Turn gear motion into a tongue's flicker: 4.5 mm of stroke, 5.2 times a second. Depths are from the gearbox's joint plane.

The part turns on a fixed 3.0 mm post that rises from a wall at depth 6.0 and ends at 3.0. A 15-tooth idler drives it at 540 rpm: module 0.3, 20°, unshifted, 6.03 mm away, depths 4.2 to 5.9.

The tongue's yoke has its near face at depth 1.8. A cross slot in it, 2.0 mm wide, is open on that face and ends 0.7 mm beyond the joint plane. The yoke, backed by two rails in the gearbox's other half, also keeps the part on its post.

Beyond the idler, 9.75 mm from the post, turns a gear of 6.18 mm tip radius with its outer face at depth 3.6. Don't touch it. A jam loads the slot with about 3 N. Greased; 200,000 a year.

Stroke and speed give a 2.25 mm throw and 26 teeth. The nearby large gear then dictates the shape. The tooth tips reach 4.08 mm, which overlaps that gear in plan, so the teeth sit at depths 4.4 to 5.6, 0.8 mm outboard of it. Below them the body shrinks to a 6.4 mm disc, which clears the gear's tips by 0.37 mm.

The part is a cup: a 3.1 mm blind bore runs on the post, and the closed end leaves room for a crank pin beyond it. The teeth are shifted in by 0.4 module to suit the centre distance.

The pin is 1.8 mm thick and 2.4 mm long. It enters the slot with 0.2 mm of play and stops 0.3 mm short of its end. At 3 N it sees under 10 MPa. Chamfers on pin and bore help blind assembly.

Moulded in acetal, the gear, disc and pin are one piece and slide well in the yoke. The gate is at the pin's tip, which touches nothing: with the disc slid against the yoke, it is still 0.1 mm off the slot's end. The gate's stub must stand less than that.

CAD program (FreeCAD, mm):

```python
"""Crank gear. A cup that turns on its post; the yoke, backed by its rails, keeps it on."""

import math
import FreeCAD as App
import Part
from FreeCAD import Vector

LEAD_IN = 0.3
MODULE, PRESSURE, BACKLASH = 0.3, 20.0, 0.05
CRANK_TEETH = 26
SHIFT = 0.4
HUB_OUT = 5.9
CRANK_FACE = 2.0
POST_D = 3.0
POST_END = 3.0
CRANK_RIM = (4.4, 5.6)  # its teeth overhang the nearby large gear's, and stay clear of them through all end play
THROW = 2.25
CRANK_PIN_D = 1.8


def gear(teeth, shift=0.0):
    """The outline of an involute spur gear with a tooth on +X."""
    pitch, step = MODULE * teeth / 2, 2 * math.pi / teeth
    base, root, tip = pitch * math.cos(math.radians(PRESSURE)), pitch - (1.25 - shift) * MODULE, pitch + min(1 + shift, 1.2) * MODULE
    involute = lambda r: math.tan(a := math.acos(min(1, base / r))) - a
    half = lambda r: (MODULE * (math.pi / 2 + 2 * shift * math.tan(math.radians(PRESSURE))) - BACKLASH / 2) / (2 * pitch) + involute(pitch) - involute(r)
    at = lambda r, a: Vector(r * math.cos(a), r * math.sin(a), 0)
    flank, edges = [(r, half(r)) for r in (root, (root + tip) / 2, tip)], []
    for a in (k * step for k in range(teeth)):
        edges += [Part.Arc(*[at(r, a - h) for r, h in flank]).toShape(),
                  Part.LineSegment(at(tip, a - half(tip)), at(tip, a + half(tip))).toShape(),
                  Part.Arc(*[at(r, a + h) for r, h in reversed(flank)]).toShape(),
                  Part.LineSegment(at(root, a + half(root)), at(root, a + step - half(root))).toShape()]
    return Part.Face(Part.Wire(edges))


def lead_in(d, at, way, size=LEAD_IN):
    """The chamfer of a bore of diameter d, at a mouth that opens along Z (way 1) or against it."""
    return Part.makeCone(d / 2 - 0.1, d / 2 + size + 0.1, size + 0.2, Vector(0, 0, at - way * (size + 0.1)), Vector(0, 0, way))


def stepped(bore, *tiers):
    """A gear of tiers, each an outline or a diameter with its two depths, bored through unless bore is 0."""
    solids = []
    for outline, start, end in tiers:
        if isinstance(outline, Part.Face):
            solids.append(outline.translated(Vector(0, 0, start)).extrude(Vector(0, 0, end - start)))
        else:
            solids.append(Part.makeCylinder(outline / 2, end - start, Vector(0, 0, start)))
    part = solids[0].multiFuse(solids[1:]).removeSplitter()
    if bore:
        part = part.cut(Part.makeCylinder(bore / 2, 30, Vector(0, 0, -15)))
    return part


crank = stepped(0, (2 * THROW + CRANK_PIN_D + 0.1, CRANK_FACE, CRANK_RIM[0]), (gear(CRANK_TEETH, -SHIFT), *CRANK_RIM), (POST_D + 1.9, CRANK_RIM[1], HUB_OUT))
pin = Part.makeCylinder(CRANK_PIN_D / 2, 2.4, Vector(THROW, 0, CRANK_FACE - 2.4))
pin = pin.makeChamfer(LEAD_IN, [min(pin.Edges, key=lambda e: e.CenterOfMass.z)])
crank = crank.fuse(pin).removeSplitter()
crank = crank.cut(Part.makeCylinder(POST_D / 2 + 0.05, HUB_OUT, Vector(0, 0, POST_END - 0.15)))
crank = crank.cut(lead_in(POST_D + 0.1, HUB_OUT, 1))

result = crank
Part.show(result)
```
